A benchtop pipetting machine slides its labware deck on a rail over a flat base plate. This part carries the rail's two carriages, the drive motor and a position sensor. From the point midway between the carriages, x runs along the rail and y to the rear.

- Carriages: centred at x = ±39 mm, seats 54 mm above the base. Each is 32 mm wide, with M3 threads 4 mm deep at ±10 and ±12.5 mm.
- Load: 1,900 N straight down, shared equally.
- Motor below: 42.3 mm square, 40 mm long, pilot 22 mm, M3 threads at ±15.5 mm. Its shaft stands at y = 20, is 24 mm long and must reach 14 mm above the seats.
- Sensor: M8 x 1, upright at y = -28.
- A sheet cover lies on top, with a central window of 124 x 66 mm.
- After service the deck must return to the same place.
- Wiped with ethanol. 300 a year.

The load comes straight down and the motor needs room underneath, so this is a bridge on two legs, 140 x 88 x 54 mm. It is milled from aluminium 6061 and anodised.

The top is 10 mm thick, which lets the 24 mm shaft stand 14 mm proud. Each carriage brings 950 N, 25 mm inside the middle of its leg. Across the motor bore and sensor hole 57.9 mm of width is left, so the stress is 950 x 25 / (57.9 x 10² / 6) = 25 MPa.

The legs are 12 mm thick, which leaves 3 mm on either side of a 6 mm dowel. One dowel in each leg brings the pedestal back to its place, and four M5 screws hold it from below. Two 3 mm pins on top locate the carriages' sides.

The carriage screws' heads are sunk 1.5 mm from below, so that M3 x 12 screws enter 3.5 mm of the 4 mm threads. The motor screws are sunk 3.3 mm from above, because the cover lies over two of them.

The model, in OpenSCAD:

```openscad
// Pedestal.

$fn = 96;
eps = 0.01;

function grid(us, vs) = [for (u = us, v = vs) [u, v]];
function pair(a, middle = 0) = [middle - a, middle + a];
function shifted(points, du, dv) = [for (p = points) p + [du, dv]];

PITCH = [[3, 0.5], [4, 0.7], [5, 0.8], [6, 1]];
CLEAR = [[3, 3.4], [4, 4.5], [5, 5.5], [6, 6.6]];
HEAD_ROOM = [[3, 6], [4, 8], [5, 10]];
PIN_FIT = 0.02;
PILOT_D = 22;
MOTOR_HOLES = grid(pair(15.5), pair(15.5));
RAIL_H = 10;
GUIDE_H = 16;
CARRIAGE_W = 32;
CARRIAGE_HOLES = grid(pair(10), pair(12.5));
SENSOR_D = 8;
// Dowels: one under each leg, pressed DOWEL_IN deep into the base plate
DOWEL_D = 6;
DOWEL_L = 16;
DOWEL_IN = 9;
DATUM_D = 3;
DATUM_IN = 5;
CARRIAGE_DATUM = (CARRIAGE_W + DATUM_D) / 2;
FOOT_H = 18;
BASE_T = 12;
BASE_TOP = FOOT_H + BASE_T;
DECK_Z = 90;
M3_SINK = 3.3;
CHANNEL_Z = DECK_Z + RAIL_H;
DECK_CARRIAGES = pair(39);
PEDESTAL_PINS = grid(DECK_CARRIAGES, [-CARRIAGE_DATUM]);
PINION_Y = 20;
DECK_SENSOR_Y = -28;
PEDESTAL_L = 140;
PEDESTAL_W = 88;
PEDESTAL_T = 10;
LEG_T = 12;
PEDESTAL_TOP = CHANNEL_Z - GUIDE_H;
PEDESTAL_H = PEDESTAL_TOP - BASE_TOP;
LEGS = pair((PEDESTAL_L - LEG_T) / 2);
LEG_SCREWS = grid(LEGS, pair(30));
LEG_DOWELS = grid(LEGS, [0]);
DECK_CARRIAGE_SCREWS = [for (x = DECK_CARRIAGES) each shifted(CARRIAGE_HOLES, x, 0)];
DECK_MOTOR_SCREWS = shifted(MOTOR_HOLES, 0, PINION_Y);
COVER_SCREWS = grid(pair(40), pair(41));
BRIDGE_GRIP = 8.5;

under = PEDESTAL_H - PEDESTAL_T;
through = PEDESTAL_T + eps;

// Holes go down from z = 0.
module drill(points, d, depth) {
    for (p = points)
        translate([p[0], p[1], -depth])
            cylinder(d = d, h = depth + eps);
}

module tap(points, m, depth) {
    pitch = lookup(m, PITCH);
    drill(points, m, depth);
    drill(points, m - pitch, depth + 3 * pitch);
}

module counterbore(points, m, sink, depth) {
    drill(points, lookup(m, CLEAR), depth);
    drill(points, lookup(m, HEAD_ROOM), sink);
}

// A pin is pressed in so deep.
module pin_seat(points, d, depth) {
    drill(points, d - PIN_FIT, depth + 1);
}

module dowel_way(points, depth = DOWEL_L - DOWEL_IN + 1) {
    drill(points, DOWEL_D + PIN_FIT, depth);
}

// Turns holes to go up from a face that looks down.
module from_below(level) {
    translate([0, 0, level]) mirror([0, 0, 1]) children();
}

difference() {
    translate([-PEDESTAL_L / 2, -PEDESTAL_W / 2, 0])
        cube([PEDESTAL_L, PEDESTAL_W, PEDESTAL_H]);
    translate([-PEDESTAL_L / 2 + LEG_T, -PEDESTAL_W / 2 - eps, -eps])
        cube([PEDESTAL_L - 2 * LEG_T, PEDESTAL_W + 2 * eps, under + eps]);

    from_below(0) {
        tap(LEG_SCREWS, 5, 11);
        dowel_way(LEG_DOWELS);
    }
    from_below(under)
        drill(DECK_CARRIAGE_SCREWS, lookup(3, HEAD_ROOM), PEDESTAL_T - BRIDGE_GRIP);

    translate([0, 0, PEDESTAL_H]) {
        pin_seat(PEDESTAL_PINS, DATUM_D, DATUM_IN);
        drill(DECK_CARRIAGE_SCREWS, lookup(3, CLEAR), through);
        counterbore(DECK_MOTOR_SCREWS, 3, M3_SINK, through);
        drill([[0, PINION_Y]], PILOT_D + 0.1, through);
        drill([[0, DECK_SENSOR_Y]], SENSOR_D, through);
        tap(COVER_SCREWS, 3, 5.5);
    }
}
```
